Under the nose of a survey drone hangs a stabilised camera of about 0.7 kg. Design the deck that carries it.

Datum: centreline, y aft, ground at z = 0. Two upright frames face each other at y -527 and -310; each is 4 thick and can be slotted. The deck's underside is at z 222, and the belly leaves 85 mm each side of the centreline. Against the frame at y -310 there is less: the legs' bridge and mounts on its face leave 55 mm each side, and the bridge passes over the deck at z 227. The camera's round neck, 74 across, passes up through the deck at y -462 and may swing 4 mm any way. Four gel dampers, 15 across with M4 threads, stand on the deck at the corners of an 84 mm square about the neck. Their screws come from below.

Allow 3 g on landing, which is 21 N. It is sheltered but not heated, down to -20 °C. Sixty a year; every gram in the nose counts.

The frames are parallel and the load is small, so the deck is a 4 mm plywood strip, laser-cut and varnished. It is 108 wide and 217 long. Two tabs at each end, 26 wide at x ±32, key into slots in the frames and are bonded.

An 82 mm hole leaves the neck its 4 mm of swing. This is the weakest section, with 13 mm of wood on each side. The 21 N bends it by 21 × 65 × 152 / 217 = 956 N mm. Over a modulus of 69 mm³ that is 14 MPa.

Four 4.5 mm holes take the dampers' screws, with 16 mm of wood between each and the large hole.

Behind the camera a 64 mm square window with 14 mm corners saves about 11 g.

The part in CadQuery (millimetres):

```python
"""Gimbal deck. Its underside is at z = 0 here, and at z 222 in the drone; x and y are the drone's."""

import cadquery as cq

PLY = 4  # frames and floors
TAB = 26  # width of the tabs that key floors into frames
CLEAR = {3: 3.4, 4: 4.5, 5: 5.5, 6: 6.6}  # clearance holes
BATTERY_FRAME = -531
FRONT_FRAME = -310
GIMBAL_Y = -462
NECK_D = 74
GIMBAL_DAMPERS = 84

DECK_TABS = 32


def floor_plate(front, rear, half, tabs):
    """A floor between two frames, with two tabs into each."""
    plate = cq.Workplane("XY", origin=(0, front + PLY, 0)).box(
        2 * half, rear - front - PLY, PLY, centered=(True, False, False)
    )
    keys = (
        cq.Workplane("XY")
        .pushPoints([(x, y + PLY / 2) for x in (-tabs, tabs) for y in (front, rear)])
        .rect(TAB, PLY)
        .extrude(PLY)
    )
    return plate.union(keys)


neck = cq.Workplane("XY", origin=(0, GIMBAL_Y, 0)).circle(NECK_D / 2 + 4).extrude(PLY)
window = cq.Workplane("XY", origin=(0, -360, 0)).rect(64, 64).extrude(PLY).edges("|Z").fillet(14)
damper_holes = (
    cq.Workplane("XY", origin=(0, GIMBAL_Y, 0))
    .rarray(GIMBAL_DAMPERS, GIMBAL_DAMPERS, 2, 2)
    .circle(CLEAR[4] / 2)
    .extrude(PLY)
)

deck = (
    floor_plate(BATTERY_FRAME, FRONT_FRAME, 54, DECK_TABS)
    .cut(neck)
    .cut(window)
    .cut(damper_holes)
)

result = deck
```
